A robot arm rides up and down on two rails screwed to an upright steel plate. The plate alone is too soft in twist, so it needs a stiffener along its back.

Datum: the plate's rear face, its centre line, and the top of the 20 mm foot that is welded to the plate's rear face, level with its lower end.

- The plate is 15 mm thick and 272 mm wide. Foot and plate are both mild steel, and flat where the stiffener meets them. On its centre line the plate has three windows, 200 mm high and 70 mm wide, which begin 90, 330 and 570 mm above the foot.
- A head plate lies across the top, 869 mm above the foot; the stiffener ends flush below it.
- Screws beside it need the space beyond 60 mm either side of the centre line. Behind, 120 mm is free.
- The arm can twist the mast about the vertical with 841 N m, up to 810 mm above the foot. The stiffener alone should hold the twist to 0.25°.
- Indoor use, 300 a year.

Twist calls for a closed section. Even without windows, the flat plate has a torsion constant of about 272 x 15³ / 3 = 0.31 million mm⁴, and an open channel would add little unless the plate closed it, where the windows would weaken the box. A rectangular tube of 80 x 100 x 4 mm has 2.5 million.

With G at 80,000 N/mm², 841 N m over 810 mm turns it by 0.0034 rad, or 0.2°. The shear stress is 841,000 / (2 x 7,296 x 4) = 14 MPa, so stiffness sets the size and not strength.

The 100 mm side lies against the plate, covers its windows and leaves 10 mm on each side before the screws' space begins. The 80 mm depth fits well inside the 120 mm behind.

The tube is S235, which welds to foot and plate without trouble, and is sawn square to 869 mm. It has no holes. It is powder coated together with the welded mast.

The model, in build123d:

```python
"""Mast spine. Behind the mast, it takes the torque of the arm's base.

The origin is the middle of its lower end, on the foot and 40 mm behind the plate's rear face. x runs away from the plate, z up.
"""

from build123d import *

DECK = 188
STROKE = 550
OVERTRAVEL = 4
BASE_T = 15
BASE_TOP = DECK + BASE_T
BUFFER_H = 20
CARRIAGE_TO = 518
MAST_TOP = CARRIAGE_TO + STROKE + OVERTRAVEL + BUFFER_H
MAST_FOOT_T = 20
SPINE_D = 80
SPINE_W = 100
SPINE_WALL = 4
CUT = Mode.SUBTRACT


def block(x0, x1, y0, y1, z0, z1, mode=Mode.ADD, r=0):
    """A box between six faces, with upright edges of radius r."""
    with BuildSketch(Plane.XY.offset(z0)) as plan:
        with Locations(((x0 + x1) / 2, (y0 + y1) / 2)):
            RectangleRounded(x1 - x0, y1 - y0, r) if r else Rectangle(x1 - x0, y1 - y0)
    extrude(plan.sketch, z1 - z0, mode=mode)


def box_tube(w, h, wall, length, r=None):
    """Hollow section along z from 0, w along x."""
    r = r or 2 * wall
    block(-w / 2, w / 2, -h / 2, h / 2, 0, length, r=r)
    block(wall - w / 2, w / 2 - wall, wall - h / 2, h / 2 - wall, 0, length, CUT, r - wall)


w = SPINE_D
h = SPINE_W
wall = SPINE_WALL
length = MAST_TOP - BASE_TOP - MAST_FOOT_T

with BuildPart() as tube:
    box_tube(w, h, wall, length)

result = tube.part
```
